This is the underside of a robotic mower's welded electrical box. Service staff reach the circuit boards through it. Datum: x rearward from the rear axle, y from the middle, in mm.

- The walls above it follow x -64 to 148 for |y| up to 250, and x -64 to 68 from there to |y| 312.
- The boards hang under the roof within x -17 to 102, y ±206. Each must come out straight down.
- A removable cover seals against the underside, held by six M6 bolts at x -36 and 121, y 0 and ±227. They are undone at each service, with no access from inside.
- At each end a wheel motor's carrier stands on the floor with four M6 bolts from below: (-44, 257), (-44, 294), (-25, 294), (40, 294), mirrored for the other end.
- Each wheel bears up to 240 N.
- IP44. Quantity: 800 a year.

The floor is a flat closing plate, so I laser-cut it from 3 mm 5052-H32 and leave it unfolded; the walls come down to its edge and are welded there. Its outline follows the box, with the step at each rear corner.

The opening is 129 × 426 mm, from x -22 to 107 and y ±213. That is 5 to 7 mm more than the boards' area on every side, so any board drops straight out. Its corners have a 6 mm radius.

The cover's bolts stand 14 mm outside the opening. There the plate has 8.75 mm holes for pressed-in nuts, since nobody can hold a loose nut inside a closed box. Almost 10 mm of metal remains between each hole and the opening, as a land for the seal.

At the ends the plate stays whole. It has eight 6.6 mm clearance holes there, and the motor carriers bring their own threads.

The part in CadQuery (millimetres):

```python
"""Box floor. z is measured up from the ground; the plate's underside lies at z = 135."""

import cadquery as cq

SIDES = (-1, 1)
PLATE = 3.04  # stock thickness
BEND_R = {PLATE: 4}
CLEAR = {3: 3.4, 4: 4.5, 5: 5.5, 6: 6.6, 8: 9}
CLINCH_HOLE = {4: 5.41, 5: 6.35, 6: 8.75}  # self-clinching nuts


def level(z):
    return cq.Workplane("XY", origin=(0, 0, z))


def mirrored(half):
    """The corners of the side v > 0, and their mirror image."""
    return half + [(x, -y) for x, y in half[::-1]]


def twice(at):
    return [(at[0], s * at[1]) for s in SIDES]


BOX_X, BOX_Z, BOX_Y, BOX_END_X, BOX_END_Y = (-64, 148), (135, 221), 250, 68, 312
HATCH = (-22, 107, 213)
COVER_BOLTS = [(x, y) for x in (-36, 121) for y in (-227, 0, 227)]
END_BOLTS = [(-44, 257), (-44, 294), (-25, 294), (40, 294)]

# The box from above: a beam with a deeper middle.
BOX_PLAN = mirrored([(BOX_X[1], BOX_Y), (BOX_END_X, BOX_Y), (BOX_END_X, BOX_END_Y), (BOX_X[0], BOX_END_Y)])

hatch = (
    level(BOX_Z[0])
    .center((HATCH[0] + HATCH[1]) / 2, 0)
    .rect(HATCH[1] - HATCH[0], 2 * HATCH[2])
    .extrude(PLATE)
    .edges("|Z")
    .fillet(6)
)

floor = (
    level(BOX_Z[0])
    .polyline(BOX_PLAN)
    .close()
    .extrude(PLATE)
    # inner corners between the middle and the ends
    .edges("|Z")
    .edges(
        cq.selectors.BoxSelector(
            (BOX_END_X - 1, -BOX_Y - 1, BOX_Z[0] - 1),
            (BOX_END_X + 1, BOX_Y + 1, BOX_Z[0] + PLATE + 1),
        )
    )
    .fillet(BEND_R[PLATE])
    .cut(hatch)
    .pushPoints(COVER_BOLTS)
    .circle(CLINCH_HOLE[6] / 2)
    .cutBlind(PLATE)
    .pushPoints([at for bolt in END_BOLTS for at in twice(bolt)])
    .circle(CLEAR[6] / 2)
    .cutBlind(PLATE)
)

result = floor
```
